Six power switches on a circuit board lose about 30 W at peak current. The board stands on 1 mm spacers over an aluminium plate, and that gap needs a filling that conducts heat and insulates 48 V.

Coordinates start at the joint's axis, where cables pass through a 28 mm hole in the board. The board reaches from x = -80 to 52 mm, and 42 mm to each side. Spacers, 6 mm across, stand at x = -53.5 and -16.5, y = ±21.5, and at x = 20, y = ±36. Soldered pins stick out below the board behind x = -59.5, within 22 mm of the centre line, and in front of x = 36, within 20 mm; the plate is cut away there.

The spacers must set the board's height, not the filling. Fitters take boards out for repair. 1200 pieces a year.

The gap varies with solder and board flatness, so the filling has to be soft. A silicone gap filler of 30 Shore 00 gives way under the board's small screws, insulates, and peels off again for a repair, which a paste or a potting compound would not do cleanly.

It is 1.2 mm thick for a 1 mm gap. The 17 % squeeze makes it touch both faces. The board must still come down on its spacers, so the holes leave 1 mm round each. Holes of 6.2 mm would leave only 0.1 mm, less than a steel-rule die holds in so soft a sheet, and the nearest millimetre of pad alone would push 4.5 mm³ of silicone into room for 1.9 mm³, so some would get caught between spacer and board. At 8 mm it pushes 5.7 mm³ into room for 22 mm³, and 2 mm of pad is left toward edge and notch.

The pad covers the board's full 132 x 84 mm, because heat spreads sideways in the copper. It is left out only where it would be in the way: a 28 mm hole for the cables, six holes of 8 mm round the spacers, and two notches at the ends, so no pin pierces it. The outline is flat and the same through its thickness, so a steel-rule die cuts it in one stroke.

The part in FreeCAD (millimetres):

```python
"""Main thermal pad. Gap filler of 30 Shore 00."""

import FreeCAD as App
import Part
from FreeCAD import Vector


class Sizes:
    """A set of named sizes."""

    def __init__(self, back, front, half, corner, hole_r, screws, reliefs):
        self.back, self.front, self.half, self.corner, self.hole_r = back, front, half, corner, hole_r
        self.screws, self.reliefs = screws, reliefs


PAD_T = 1.2
SPACER_D = 6
MAIN_STAGE = Sizes(back=-80, front=52, half=42, corner=14, hole_r=14,
                   screws=[(20, -36), (20, 36)], reliefs=[(-90, -59.5, 22), (36, 62, 20)])
POSTS_X = (-53.5, -16.5)
POSTS_Y = (-21.5, 21.5)


def spots(points, z=0):
    """Places at (x, y) points."""
    return [Vector(x, y, z) for x, y in points]


def grid(xs, ys, z=0):
    return spots([(x, y) for y in ys for x in xs], z)


def drill(shape, places, d, depth):
    """Holes down into the shape."""
    return shape.cut([Part.makeCylinder(d / 2, depth + 0.5, place - Vector(0, 0, depth)) for place in places])


def rounded(x0, x1, half, radius):
    """A plate as thick as the pad, with rounded corners."""
    box = Part.makeBox(x1 - x0, 2 * half, PAD_T, Vector(x0, -half, 0))
    return box.makeFillet(radius, [e for e in box.Edges if e.BoundBox.ZLength > PAD_T / 2])


def board_posts(z):
    return grid(POSTS_X, POSTS_Y, z)


def board_seats(stage, z):
    """Where a power board is held down: its posts and its screws."""
    return board_posts(z) + spots(stage.screws, z)


def pin_reliefs(stage):
    return [rounded(x0, x1, half, 3) for x0, x1, half in stage.reliefs]


def stage_outline(stage, corner):
    outline = rounded(stage.back, stage.front, stage.half, corner)
    return outline.cut(Part.makeCylinder(stage.hole_r, PAD_T))


stage = MAIN_STAGE

part = stage_outline(stage, stage.corner - 3)
part = part.cut(pin_reliefs(stage))
part = drill(part, board_seats(stage, PAD_T), SPACER_D + 2, PAD_T)  # room for the die's play and for what the squeeze pushes out

result = part.removeSplitter()
Part.show(result)
```
